- Closes the end of a hose guide on a robot's arm. The hose slides through it and bends away outside.
- Hose: corrugated plastic conduit, 70 mm outside.
- Guide tube: 100 mm outside, 94 inside, with two opposite 4.5 mm holes 12 mm from its end for M4 × 12 screws.
- The inner face must lie 25 mm inside the tube's end. At one end of the guide a spring of 81 mm inside and 93 mm outside diameter bears on it with up to 500 N, and a sliding collar's nose, 79 mm outside with a 0.6 mm chamfer at its tip, must stop against it.
- Dry, dusty; the hose rubs all day.
- Each guide has two, so 1,000 a year.

A thousand pieces a year won't pay for a mould of this size, so I turn them from acetal tube. Acetal lets the conduit slide without grease.

The bore has to pass the 70 mm hose and still stop a 79 mm nose. At 74 mm it gives the hose 2 mm all round and leaves, between its own chamfer and the nose's, a 1.3 mm ledge for the nose. The spring rests on the same face, further out.

The spigot is 93.4 mm in diameter and 25 long, with two M4 threads through its wall. The screws end 1 mm short of the bore, so they can't scratch the hose.

Outside the tube the piece widens to 122 mm for 30 mm. The last 12 mm of the bore is stepped out to 94, so the hose can lean out by about 34° before it meets the rim. As it leans, it rubs on the edge of the step, which is turned to a 5 mm radius. A square edge would allow about 40°, but could catch and cut the hose's ribs. The wear on the rounded edge is still to be tested.

The part in OpenSCAD (millimetres):

```openscad
/* Guide mouth. */

$fn = 180;

LEAD = 0.6;  // lead-in chamfer
CONDUIT_D = 70;
CLAMP_BORE = 100;
GUIDE_WALL = 3;
TRUMPET = [122, 30, 25];  // diameter, height above the guide's end, depth into the guide
MOUTH_ROUND = 5;  // on the edge of the step in the bore, where the hose rubs

GUIDE_BORE = CLAMP_BORE - 2 * GUIDE_WALL;
SPIGOT_D = GUIDE_BORE - 0.6;
BORE_D = CONDUIT_D + 4;
MOUTH_D = CONDUIT_D + 24;
STEP_Z = TRUMPET[1] - 12;

SCREW_D = 4;
SCREW_Z = -12;
THREAD_L = 11;  // from the guide's bore inward, through the wall

module profile() {
    start = -TRUMPET[2];
    top = TRUMPET[1];
    outside = [
        [SPIGOT_D / 2 - LEAD, start],
        [SPIGOT_D / 2, start + LEAD],
        [SPIGOT_D / 2, 0],
        [TRUMPET[0] / 2, 0],
        [TRUMPET[0] / 2, top - LEAD],
        [TRUMPET[0] / 2 - LEAD, top]
    ];
    rounded_step = [
        for (a = [90 : 5 : 180])
            [BORE_D / 2 + MOUTH_ROUND + MOUTH_ROUND * cos(a),
             STEP_Z - MOUTH_ROUND + MOUTH_ROUND * sin(a)]
    ];
    inside = concat(
        [[MOUTH_D / 2 + LEAD, top],
         [MOUTH_D / 2, top - LEAD],
         [MOUTH_D / 2, STEP_Z]],
        rounded_step,
        [[BORE_D / 2, start + LEAD],
         [BORE_D / 2 + LEAD, start]]
    );
    polygon(concat(outside, inside));
}

module screw_holes() {
    for (side = [-1, 1])
        translate([side * GUIDE_BORE / 2, 0, SCREW_Z])
            rotate([0, -90 * side, 0])
                cylinder(d = SCREW_D, h = THREAD_L);
}

difference() {
    rotate_extrude() profile();
    screw_holes();
}
```
